This is the fixed internal gear of a small planetary stage. Three planets run in it, each with 36 teeth, module 0.4, 20°, on an orbit of 10.8 mm radius; their 8 mm faces lie at depths of 8.4 to 16.4 behind the housing's front. Each pushes with 309 N at peak, 16.7 N·m in all, in both directions. Backlash is 0.03 mm a mesh.

The gear's front face sits at 7.8 against the housing and a bearing ring of Ø41. The housing bore is Ø49.78 down to 10.8, where it must centre the gear by a light press, and Ø50.02 behind. Another bearing starts at 17. A carrier of Ø33 turns inside.

Six M3 screws on Ø44.5, from 30°, come through the housing and end at 14.1; they hold the gear. A 3 mm dowel at radius 23, 0°, reaches 11.7 and sets its angle. Keep it light. It runs in grease; make 1,500 a year.

The planets' pitch circles reach 10.8 + 7.2 = 18 mm, so the ring has 90 teeth. I use 42CrMo4, quenched and tempered before cutting: hollow flanks are kind to the contact, and with no hardening afterwards the ring stays round.

It is a plain ring, Ø49.8 × 8.8 mm, 0.02 over its seat. With no shoulder inside, a broach can pass right through, guided by the Ø35.3 bore. Pilot and bore are turned in one chucking, so the teeth run true to the seat.

The tooth roots lie on Ø37, which leaves 2.2 mm to the M3 threads. The screws get 6.3 mm of thread in steel. The dowel enters a radial slot 3.03 wide, open at the rim, so it sets the angle and leaves the centring to the press seat. Seventeen 4 mm holes between the screws take out about 15 g and leave 1.3 mm behind the tooth roots.

CAD program (CadQuery, mm):

```python
"""Ring gear."""

import math
import cadquery as cq

BODY_Z = 31
EDGE = 0.3  # broken edges and lead-ins
OUTPUT_BEARING = (30, 41, 5)  # slim crossed roller bearing CRBT305A: 1.97 kN static, so 34 N m of tilt by itself
MODULE = 0.4
PRESSURE_ANGLE = 20
SUN_TEETH = 18
PLANET_TEETH = 36
RING_TEETH = SUN_TEETH + 2 * PLANET_TEETH
BACKLASH = 0.03  # in each mesh: 9.5 arcmin at the carrier
RETAINER_PCD, RETAINER_SCREWS, RETAINER_ANGLE = 44.5, 6, 30
OUTPUT_BEARING_Z = 2.8
RING_Z = OUTPUT_BEARING_Z + OUTPUT_BEARING[2]
RING_D, RING_BORE, RING_BACK_Z = 49.8, 35.3, 16.6
RING_HOLE_D, RING_HOLE_R, RING_HOLE_STEP = 4, 21.8, 14  # lightening holes, three between two screws, but only two where the dowel's slot lies
RING_DOWEL_D = 3
RING_DOWEL_R = 23
RING_SLOT_W, RING_SLOT_R, RING_SLOT_DEPTH = RING_DOWEL_D + 0.03, RING_DOWEL_R - EDGE, 4.4  # a radial slot, so that the dowel clocks the ring and leaves the centring to the seat
RING_HOLE_ANGLES = [a + k * RING_HOLE_STEP for a in range(0, 360, 360 // RETAINER_SCREWS) for k in (-1, 0, 1) if k or a]


def polar(r, angle):
    return r * math.cos(math.radians(angle)), r * math.sin(math.radians(angle))


def ring_spaces(addendum=1.25, dedendum=1.0):
    """The ring's tooth spaces; a tooth stands on +X."""
    alpha = math.radians(PRESSURE_ANGLE)
    pitch = MODULE * RING_TEETH / 2
    base, tip, root = pitch * math.cos(alpha), pitch + MODULE * addendum, pitch - MODULE * dedendum
    thick = MODULE * math.pi / 2 + BACKLASH / 2

    def half(r):
        roll = math.acos(base / r)
        return math.degrees(thick / (2 * pitch) + math.tan(alpha) - alpha - math.tan(roll) + roll)

    foot, step = root + MODULE / 4, 360 / RING_TEETH  # below the foot the root is rounded
    radii = [foot + (tip - foot) * share for share in (0, 0.12, 0.35, 0.65, 1)]
    outline = cq.Workplane("XY").moveTo(*polar(foot, step / 2 - half(foot)))
    for k in range(RING_TEETH):
        a = (k + 0.5) * step
        rising = [polar(r, a - half(r)) for r in radii]
        falling = [polar(r, a + half(r)) for r in reversed(radii)]
        outline = (
            outline.spline(rising[1:], includeCurrent=True)
            .threePointArc(polar(tip, a), falling[0])
            .spline(falling[1:], includeCurrent=True)
            .threePointArc(polar(root, a + step / 2), polar(foot, a + step - half(foot)))
        )
    return outline.close()


ring = (
    cq.Workplane("XY", origin=(0, 0, RING_Z))
    .circle(RING_D / 2)
    .extrude(RING_BACK_Z - RING_Z)
    .faces("<Z").edges().chamfer(0.5)
    .faces(">Z").edges().chamfer(0.1)
    .faces(">Z").workplane(origin=(0, 0, RING_BACK_Z))
    .hole(RING_BORE)
)
ring = ring.cut(ring_spaces().extrude(BODY_Z))
ring = (
    ring.faces(">Z").workplane(origin=(0, 0, RING_BACK_Z))
    .pushPoints([polar(RING_HOLE_R, a) for a in RING_HOLE_ANGLES])
    .hole(RING_HOLE_D)
)
ring = (
    ring.faces("<Z").workplane(origin=(0, 0, RING_Z))
    .polarArray(RETAINER_PCD / 2, RETAINER_ANGLE, 360, RETAINER_SCREWS)
    .cskHole(3, 3 + 2 * 0.2, 90)
)
slot = (
    cq.Workplane("XY", origin=(RING_D / 2, 0, RING_Z))
    .slot2D(2 * (RING_D / 2 - RING_SLOT_R) + RING_SLOT_W, RING_SLOT_W)
    .extrude(RING_SLOT_DEPTH)
)

result = ring.cut(slot)
```
